The neck of a monitor stand is a plastic shell, open underneath, and its opening needs closing. People see this side when they lift the screen and may grip it there.

Take y from the tilt axis, negative to the rear, and heights from the neck's underside, in mm. The opening is 117 wide. The column's face stands at y -72.6 and moves past, so stay 1 away from it. In front of the axis the hinge swings. Four posts of the shell, 5.2 in diameter with 2.3 pilot holes, end 4 above the underside at x ±53, y -20 and -55. A steel arm, 88 wide, reaches down to 1.5. Screw heads beside it, out to x ±49.2, reach down to 2.7 at y -46 and -64.

It must be removable for service, with nothing standing proud. We need 40,000 a year.

A flat plate does this job, and 1.5 is all the room there is under the steel arm. It is 116.5 wide, which leaves about 0.2 on each side, and runs from the axis back to y -71.4, a little over 1 from the column.

The posts end 4 up, so the plate has four bosses that rise to meet them. Each is a cup with walls and floor of about 1.5, like the plate, so it cools evenly and shows no sink mark. The well is 6 wide and 2.5 deep and hides the 2.4 high head of a 2.9 tapping screw. At 9 in diameter the bosses pass between the screw heads beside the arm.

It is moulded in ABS and painted. All its features lie along the opening direction, so the mould needs no slides. The gate is on the edge that faces the head.

The model, in FreeCAD:

```python
"""Neck lid. The origin is on the tilt axis, so the neck's underside is at z = -8."""

import FreeCAD as App
import Part
from FreeCAD import Vector

COLUMN_T = 16
NECK_W, NECK_T, NECK_L, NECK_WALL, NECK_GAP = 120, 16, 81, 1.5, 1
NECK_SCREWS = [(x, y) for x in (-53, 53) for y in (-55, -20)]

length = NECK_L - COLUMN_T / 2 - NECK_GAP - 0.6
width = NECK_W - 2 * NECK_WALL - 0.5
bottom = -NECK_T / 2

plate = Part.makeBox(width, length, NECK_WALL, Vector(-width / 2, -length, bottom))

bosses = []
holes = []
for x, y in NECK_SCREWS:
    base = Vector(x, y, bottom)
    bosses.append(Part.makeCone(4.5, 4.4, NECK_WALL + 2.5, base))
    holes.append(Part.makeCylinder(3, 2.5, base))
    holes.append(Part.makeCylinder(1.6, NECK_T, base))

lid = plate.multiFuse(bosses).cut(holes).removeSplitter()

result = lid
Part.show(result)
```
